- Keeps fingers and dust out of the belt drive on the left cheek of a robot's turret.
- Datum: centre of the turret's foot, x forward, z up; heights are taken outward from the cheek's rim.
- Cheek outline: a taut line round circles (x, z, radius) (43, 50, 32), (45, 113.5, 30), (4.5, 132.5, 11), (-50, 109, 8), (-50, 72, 8), (-20, 50, 32), with a hollow corner of radius 6 at (-12.5, 123).
- Inside the rim the cheek rises 1 mm; that raised face begins 3.2 mm in from the outline.
- Pulleys and shafts at (43.5, 110) and (43, 50) reach a height of 25 mm. A motor's plug at (-20, 50) reaches 22.5 mm.
- One post with an M3 thread stands at (6, 37), its end at height 31 mm.
- It comes off for belt service. Indoor use.
- 400 a year.

A deep shell with a curved outline suits moulding, and everything here can be drawn in one direction, so the tool opens and shuts without slides. The material is black ABS with 2 mm walls.

The skin follows the cheek 1 mm inside its edge. Its inner face therefore lies 3 mm in and slips over the raised face with 0.2 mm of play. That locates the cover all round, and a single screw can hold it.

The main face is 28 mm high, which leaves 26 mm inside and 1 mm over the upper shaft. Its sides have 1.5° of draft and its outer edge a 3.5 mm radius. Over the motors the face steps up to 41 mm, with sides at 6°.

The screw sits at the bottom of a tapered well in that step. The well's 2 mm floor rests on the post at 31 mm, so tightening the screw clamps the floor and does not bend the face.

The part in CadQuery (millimetres):

```python
"""Left shoulder cover.

It is drawn as the right cover, with y up, and then mirrored. In the finished part x points forward, y down
and z outward from the cheek's rim, so the brief's (x, z) is (x, -y) here.
"""

from math import acos, atan2, cos, degrees, hypot, radians, sin
import cadquery as cq


def polar(radius, angle, centre=(0, 0)):
    return centre[0] + radius * cos(radians(angle)), centre[1] + radius * sin(radians(angle))


SHOULDER = (43.5, 110)
REAR_BAR = polar(45, 150)
CLEAR = {3: 3.4, 4: 4.5, 5: 5.5}
DRAFT = 1
SHELL = 2
RIM_Y = 40
CHEEK_Y = 41
MOTORS = {-1: (-20, 50), 1: (43, 50)}  # shoulder and elbow motor
BULGE_R = 32
REAR_PIVOT = (SHOULDER[0] + REAR_BAR[0], SHOULDER[1] + REAR_BAR[1])
CHEEK = [(*MOTORS[1], BULGE_R), (45, 113.5, 30), (*REAR_PIVOT, 11), (-12.5, 123, -6), (-50, 109, 8), (-50, 72, 8), (*MOTORS[-1], BULGE_R)]
COVER_RIM, COVER_H, BLISTER_H, COVER_SCREW, COVER_POST = 1, 28, 41, (6, 37), 30
BLISTER, COVER_BLEND = [(43, 50, 26), (47, 74, 20), (-21, 44, 20)], SHELL / 2  # radius of the cover's hollow corners


def band(circles, inset=0):
    """A taut band round circles (x, y, r), listed anticlockwise; a negative r is a hollow corner."""
    circles = [(x, y, r - inset) for x, y, r in circles]
    ways = [degrees(atan2(b[1] - a[1], b[0] - a[0]) - acos((a[2] - b[2]) / hypot(b[0] - a[0], b[1] - a[1]))) for a, b in zip(circles, circles[1:] + circles[:1])]
    outline = cq.Workplane("XY")
    for k, (x, y, r) in enumerate(circles):
        come, go = ways[k - 1], ways[k]
        turn = (go - come) % 360 if r > 0 else -((come - go) % 360)
        start, middle, end = (polar(r, come + turn * f, (x, y)) for f in (0, 0.5, 1))
        outline = outline.lineTo(*start) if k else outline.moveTo(*start)
        outline = outline.threePointArc(middle, end)
    return outline.close()


def tapered(outline, height, angle, edge):
    """A drafted body on an outline, with its top edge rounded."""
    return outline.extrude(height, taper=angle).faces(">Z").edges().fillet(edge)


def fillet_inner(body, face, radius):
    """Rounds the edges of a face's inner outlines."""
    edges = [edge for wire in face.innerWires() for edge in wire.Edges()]
    return body.newObject(edges).fillet(radius)


def shoulder_cover_form(inset):
    """The cover's skin, or with an inset its room; z points away from the cheek."""
    cheek = tapered(band(CHEEK, COVER_RIM + inset), COVER_H - inset, 1.5 * DRAFT, 3.5 - inset)
    blister = tapered(band(BLISTER, inset - 0.3), BLISTER_H - COVER_H + 3, 6, 3.5 - inset).translate((0, 0, COVER_H - 3 - inset))
    form = cheek.union(blister)
    form = fillet_inner(form, form.faces("+Z").faces("<Z").val(), COVER_BLEND + inset)

    deep = CHEEK_Y + COVER_POST - RIM_Y + SHELL - inset
    well = (
        cq.Workplane("XZ")
        .polyline([(0, deep), (3.25 + inset, deep), (3.6 + inset, BLISTER_H + 1), (0, BLISTER_H + 1)])
        .close()
        .revolve(360, (0, 0), (0, 1))
        .faces("<Z")
        .edges()
        .fillet(COVER_BLEND / 2)
        .translate((*COVER_SCREW, 0))
    )
    form = form.cut(well)
    if inset:
        form = fillet_inner(form, form.faces(">Z").val(), COVER_BLEND / 2)  # root of the screw's well
    return form


def make_right_shoulder_cover():
    screw_hole = cq.Workplane("XY").center(*COVER_SCREW).circle(CLEAR[3] / 2).extrude(BLISTER_H)
    return shoulder_cover_form(0).cut(shoulder_cover_form(SHELL)).cut(screw_hole)


result = make_right_shoulder_cover().mirror("XZ")
```
